Please design a hood for the place on a robot's forearm where the cable harness is clamped and splits up. The datum is the midpoint between two M6 threaded holes, 120 apart along the forearm, in a raised pad 160 long and 40 high.

The bundle is 31 mm thick and runs parallel to the holes, its centre 55 out from the pad's face and 190 below the datum. The clamp is 33 behind the datum. Cables leave to the rear and downward, so both ways stay open. A separate flat plate, welded to the hood, will close the front end down to 80 below the datum; the bundle comes in beneath it. A gear case begins 123 behind the datum.

A fitter must get the hood off without touching the cables. It carries only itself, but moves with the arm and gets knocked. Indoors, 40 a year.

Nothing loads this hood, so it is one piece of 2 mm DC01 sheet, laser cut and bent twice. It weighs about 1.3 kg.

A 90 mm flange lies on the pad. From its upper edge a sloping wall leads 92 mm out, and from there a flat cover, 243 long, hangs down to 208 below the screws. It ends just under the bundle, whose lowest point is 205.5 down, and leaves about 19 mm outside it. The hood is 196 long, so it covers the clamp and stops 25 short of the gear case.

The screws sit behind the cover, so two 14 mm holes in the cover face the two 6.6 mm ones in the flange. A 10 mm socket head and its key pass through them, and the hood comes away with two screws. The deep cover over the flange needs a gooseneck punch for the last bend.

The model, in build123d:

```python
"""Side box: x runs up, y along the forearm, z out from the pad's face. The origin lies 80 below the datum."""

import math
from collections import namedtuple
from functools import cache
from build123d import *

RIGHT = (1, 0, 0)
BACK = (0, 1, 0)
DOWN = (0, 0, -1)
CLEARANCE = {3: 3.4, 4: 4.5, 5: 5.5, 6: 6.6, 8: 9, 10: 11, 12: 13.5, 16: 17.5, 20: 22}
HEAD_SEAT = {5: 10, 6: 11, 8: 15, 10: 18, 12: 20, 16: 26, 20: 34}
Holes = namedtuple("Holes", "spots way d depth screw thread seat reamed", defaults=(0, 0, None, False))


def passing(spots, way, screw, depth, sunk=0):
    return Holes(spots, way, CLEARANCE[screw], depth, screw, 0, (HEAD_SEAT[screw], sunk) if sunk else None)


def polar(radius, angle):
    return radius * math.cos(math.radians(angle)), radius * math.sin(math.radians(angle))


def row(count, pitch):
    return [pitch * (k - (count - 1) / 2) for k in range(count)]


def grid(us, vs):
    return [(u, v) for u in us for v in vs]


def at_z(z, spots):
    return [(u, v, z) for u, v in spots]


SIDE_BOX_SHEET = 2
SIDE_BOX_LONG = 196
SIDE_BOX_DEEP = 92
SIDE_BOX = [(60, 0), (150, 0), (115, SIDE_BOX_DEEP), (-128, SIDE_BOX_DEEP)]  # up, out
SIDE_BOX_HOLES = passing(at_z(SIDE_BOX_SHEET, grid([80], row(2, 120))), DOWN, 6, SIDE_BOX_SHEET)
SIDE_BOX_ACCESS = Holes(at_z(SIDE_BOX_DEEP, grid([80], row(2, 120))), DOWN, 14, SIDE_BOX_SHEET)


def on(origin, way, across=None):
    """The plane through origin that faces that way."""
    way = Vector(way)
    return Plane(origin, across or (BACK if abs(way.X) > 0.9 else RIGHT), way)


def rounded_path(points, closed=True):
    """Lines through (u, v) or (u, v, corner radius)."""
    corners = []
    for k, p in enumerate(points):
        here = Vector(*p[:2])
        if len(p) < 3 or not p[2]:
            corners.append((here, None, here))
            continue
        a, b = ((Vector(*q[:2]) - here).normalized() for q in (points[k - 1], points[(k + 1) % len(points)]))
        half = math.acos(a.dot(b)) / 2
        corners.append((here + a * (p[2] / math.tan(half)), here + (a + b).normalized() * (p[2] / math.sin(half) - p[2]), here + b * (p[2] / math.tan(half))))
    edges = []
    for k, (start, middle, end) in enumerate(corners):
        if middle is not None:
            edges.append(Edge.make_three_point_arc(start, middle, end))
        onward = corners[(k + 1) % len(corners)][0]
        if (closed or k < len(corners) - 1) and (onward - end).length > 1e-6:
            edges.append(Edge.make_line(end, onward))
    return edges


def outline(points, plane=Plane.XY):
    return plane * Face(Wire(rounded_path(points)))


def slab(sketch, plane, start, end, mode=Mode.ADD):
    """Extrudes a sketch, or an outline's points, between two heights over the plane."""
    face = plane.offset(start) * (sketch if isinstance(sketch, Face) else outline(sketch))
    return extrude(face, end - start, dir=plane.z_dir, mode=mode)


def bore(*sets):
    """Drills, taps and counterbores sets of holes."""
    tools = []
    for holes in sets:
        r, wide = holes.d / 2, holes.screw / 2
        side = [(r, 0), (r, holes.depth), (0, holes.depth)]
        if holes.thread == holes.depth:
            side = [(wide, 0), (wide, holes.depth), (0, holes.depth)]
        elif holes.thread:
            side = [(wide, 0), (wide, holes.thread), (r, holes.thread), (r, holes.depth), (0, holes.depth + 0.6 * r)]
        if holes.seat:
            side = [(holes.seat[0] / 2, 0), (holes.seat[0] / 2, holes.seat[1]), (side[0][0], holes.seat[1]), *side[1:]]
        tool = Solid.revolve(outline([(0, 0), *side], Plane.XZ), 360, Axis.Z)
        tools += [tool.moved(on(spot, holes.way).location) for spot in holes.spots]
    if tools:
        add(tools, mode=Mode.SUBTRACT)


def folds(line):
    """The angle of each bend along a line of (x, z), positive toward the sheet's side."""
    headings = [math.degrees(math.atan2(b[1] - a[1], b[0] - a[0])) for a, b in zip(line, line[1:])]
    return headings, [(b - a + 180) % 360 - 180 for a, b in zip(headings, headings[1:])]


def bend_radius(sheet):
    return sheet if sheet < 6 else 1.5 * sheet


def folded(line, sheet, long, *holes):
    """Sheet along y that lies to the left of a line of (x, z)."""
    (headings, bends), inside = folds(line), bend_radius(sheet)
    near, far = [], []
    for point, heading, bend in zip(line, [headings[0], *headings], [0, *bends, 0]):
        du, dv = polar(sheet / math.cos(math.radians(bend / 2)), heading + bend / 2 + 90)
        radii = (0, 0) if not bend else (inside + sheet, inside) if bend > 0 else (inside, inside + sheet)
        near.append((*point, radii[0]))
        far.append((point[0] + du, point[1] + dv, radii[1]))
    with BuildPart() as piece:
        slab(near + far[::-1], Plane.XZ, -long / 2, long / 2)
        bore(*holes)
    return piece.part


@cache
def make_side_box():
    return folded(SIDE_BOX, SIDE_BOX_SHEET, SIDE_BOX_LONG, SIDE_BOX_HOLES, SIDE_BOX_ACCESS)


result = make_side_box()
```
